The turning core of a small key lock in a 0.8 mm steel lever. Depths in mm behind the lever's outer face:
- Lever: hole 6.6 across. The core must not pull through inward, and should show by eye whether it is locked.
- Tumbler: 0.6 thick, with a hole 5.1 across and 2.7 between flats. It slides on the core from depth 0.3, where it rests, to 1.5, and turns with it.
- Housing: bore about 4.6, from 3.7 to 4.8.
- Cam: 1.2 thick, from 5.0, with a hole 3.68 across and 2.48 between flats; to be held for good.
- Key: a tube 3.58 outside and 2.02 inside at 1.5 in front of the lever's face, tapering 2° a side from there to 3.41 and 2.19 at its end, with one inner nib and two end slots 1.0 wide and 1.5 deep. It must push the tumbler to depth 1.0 and turn the core with 0.3 N m. A plain tube must not reach the tumbler.

50,000 are needed each year.

A ring keyway with webs inside is slow to machine and easy to cast, so the plug is die-cast zinc, nickel plated.

The conical head is 9 across and rests on the lever, with a low pointer on it. A 6.5 spigot, 0.3 deep, centres it in the hole. Behind that the shank has flats 2.6 apart, which drive the tumbler. The keyway is 3.7 across, wider than the flats, so it breaks out beside them and the key's end lands directly on the tumbler.

The keyway's floor is at depth 1.0, where the key has to stop. Two webs, 0.9 wide, rise 1.4 from it. They fit the key's slots and take its torque, and they stop a plain tube 0.7 short of the tumbler. A notch in the centre post admits the nib one way only.

The tail, 3.6 across with flats 2.4 apart, carries the cam and is riveted over it: no screw to work loose.

The part in build123d (millimetres):

```python
"""Lock plug. z = 0 is the lever's outer face and z points out of it, so depths are negative z."""

from build123d import *

LEVER_T = 0.8
BEZEL_D, BEZEL_RIM, BEZEL_H, BEZEL_FACE = 9, 0.6, 1.5, 5.8
KEYWAY_D, KEY_POST, KEY_NOTCH, KEYWAY_DRAFT = 3.7, 1.9, 0.9, 2
WARD_W, WARD_H = 0.9, 1.4  # two webs on the keyway's floor take the key's torque and keep a plain tube off the tumbler
LOCK_HOLE, SPIGOT_L = 6.6, 0.3
SHANK_D, SHANK_FLATS, JOURNAL_D = 5, 2.6, 4.5  # the keyway breaks through the flats and lays the tumbler bare
GATE = 0.2  # room before and behind the tumbler while the key is home
KEYWAY_FLOOR = LEVER_T + GATE
LEDGE_Y = 2.1
CAM_Y = 5
CAM_T = 1.2
TAIL_D, TAIL_FLATS, PEEN_W, PEEN_H = 3.6, 2.4, 0.35, 0.65  # the plug's tail is riveted over the cam
DRAFT = 1  # of mouldings and die castings


def rounded(*corners):
    """A face from its corners: (x, y), or (x, y, radius)."""
    with BuildSketch() as outline:
        Polygon(*[tuple(c[:2]) for c in corners], align=None)
        for x, y, radius in (c for c in corners if len(c) == 3):
            fillet(outline.vertices().sort_by_distance((x, y))[0], radius)
    face = outline.face()
    return face if face.normal_at().Z > 0 else -face


def turned(*corners):
    """A solid of revolution about z from the corners (r, z) of its half section."""
    with BuildPart() as solid:
        with BuildSketch(Plane.XZ):
            add(rounded(*corners))
        revolve()
    return solid.part


def double_d(d, flats):
    with BuildSketch() as section:
        Circle(d / 2)
        Rectangle(2 * d, flats, mode=Mode.INTERSECT)
    return section.sketch


def keyway(play=0):
    """The room for a tubular key with one nib and two slots."""
    with BuildPart() as room:
        with BuildSketch(Plane.XY.offset(BEZEL_H)):
            Circle(KEYWAY_D / 2 - play)
            Circle(KEY_POST / 2 + play, mode=Mode.SUBTRACT)
            with Locations((0, -KEY_POST / 2)):
                Circle(KEY_NOTCH / 2 - play)
        extrude(amount=-BEZEL_H - KEYWAY_FLOOR, taper=KEYWAY_DRAFT)
        with BuildSketch(Plane.XY.offset(-KEYWAY_FLOOR)):
            Rectangle(2 * KEYWAY_D, WARD_W + 2 * play)
        extrude(amount=WARD_H + 2 * play, taper=KEYWAY_DRAFT, mode=Mode.SUBTRACT)
    return room.part


riveted = True

tail, head = double_d(TAIL_D, TAIL_FLATS), double_d(TAIL_D + 2 * PEEN_W, TAIL_FLATS + 2 * PEEN_W)
room, spigot = keyway(), LOCK_HOLE / 2 - 0.05
with BuildPart() as plug:
    add(turned((0, -SPIGOT_L), (spigot, -SPIGOT_L), (spigot, 0), (BEZEL_D / 2, 0), (BEZEL_D / 2, BEZEL_RIM), (BEZEL_FACE / 2, BEZEL_H), (0, BEZEL_H)))
    with BuildSketch():  # a low pointer: down when unlocked
        add(rounded((0, -BEZEL_D / 2 - 0.1, 0.6), (BEZEL_FACE / 2, -1), (-BEZEL_FACE / 2, -1)))
    extrude(amount=BEZEL_H, taper=15)
    extrude(Plane.XY.offset(-SPIGOT_L) * double_d(SHANK_D, SHANK_FLATS), SPIGOT_L - LEDGE_Y - GATE, taper=DRAFT)
    extrude(Plane.XY.offset(-SPIGOT_L) * double_d(JOURNAL_D + 0.1, SHANK_FLATS), SPIGOT_L - CAM_Y, taper=DRAFT)
    extrude(Plane.XY.offset(-CAM_Y) * tail, -CAM_T - (0 if riveted else PEEN_H * head.area / tail.area))
    if riveted:
        extrude(Plane.XY.offset(-CAM_Y - CAM_T) * head, -PEEN_H)
    add(room, mode=Mode.SUBTRACT)

result = plug.part
```
